One piece has to serve as both inlet valve and relief valve in a bottle cap. Room air enters from above: it should pass 350 ml/min downward at no more than 0.1 bar of suction. It must hold vapour from below up to 0.1 bar and let it out before 0.4 bar, then close by itself.

Take the top of the housing's ring seat as datum; the seat runs from 10.4 to 12.4 diameter. A tubular spigot, 7.4 outside and 5 inside, presses down with its face 1.6 above datum. The plate round it is at 1.9, with vents out to 13.8 diameter. Below the seat, four ribs leave a 5.9 passage; their tops are 0.7 down, and the well's floor is 6 down.

It lives in methanol, acetonitrile and water vapour at 5 to 40 °C, for six months. Quantity: 20,000 a year.

EPDM stands methanol and acetonitrile, in which FKM swells. At 50 Shore A it is soft enough for small pressures.

The spigot holds down a hub 7.4 across and 2 thick. The hub's underside therefore sits 0.4 below the seat, and the 0.9 skirt, 12.4 across, is bent up by that much. This preload keeps it shut. At 0.25 bar the 42 mm² between hub and seat edge carries 1.05 N; I expect it to lift near there, to be tested.

The beak is 5.6 across, so it hangs between the ribs with 0.15 a side, and 5.2 long, which leaves 0.4 above the floor. It narrows to a 1.2 edge. Suction below parts the lips, and vapour pressure pushes them together.

It is moulded shut over a blunt core that stops 0.6 short of the tip. A blade then cuts a 3.6 slit. A blade removes no rubber, so the lips touch at rest.

CAD program (CadQuery, mm):

```python
"""Duckbill, drawn relaxed. Z = 0 is the hub's underside, 0.4 below the top of the ring seat; the beak points down."""

import cadquery as cq

SKIRT_D = 12.4
RUBBER_T = 0.9
HUB_D = 7.4
HUB_T = 2
BEAK_D, BEAK_L, BARREL_L, BEAK_TIP = 5.6, 5.2, 1.2, 1.2
LIP_LAND, HOLLOW_TIP, SLIT_L = 0.6, 0.4, 3.6
SLIT = 0.005  # the blade takes no rubber away and the lips touch; its cut is drawn this wide


def beak(d, tip, length, top):
    """A barrel that narrows to a chisel edge."""
    side = [(tip / 2, -length), (d / 2 + 0.1, -BARREL_L), (d / 2 + 0.1, top)]
    wedge = (
        cq.Workplane("YZ")
        .polyline(side + [(-y, z) for y, z in side[::-1]])
        .close()
        .extrude(d, both=True)
    )
    return wedge.intersect(cq.Workplane("XY").cylinder(3 * BEAK_L, d / 2))


def duckbill_blank():
    """The duckbill as moulded, with its beak shut."""
    return (
        cq.Workplane("XY")
        .circle(SKIRT_D / 2)
        .extrude(RUBBER_T)
        .union(cq.Workplane("XY").circle(HUB_D / 2).extrude(HUB_T))
        .union(beak(BEAK_D, BEAK_TIP, BEAK_L, 0))
        .cut(beak(BEAK_D - 2 * RUBBER_T, HOLLOW_TIP, BEAK_L - LIP_LAND, HUB_T))
    )


blank = duckbill_blank()
duckbill = blank.cut(cq.Workplane("XY").box(SLIT_L, SLIT, 3 * BEAK_L))

result = duckbill
```
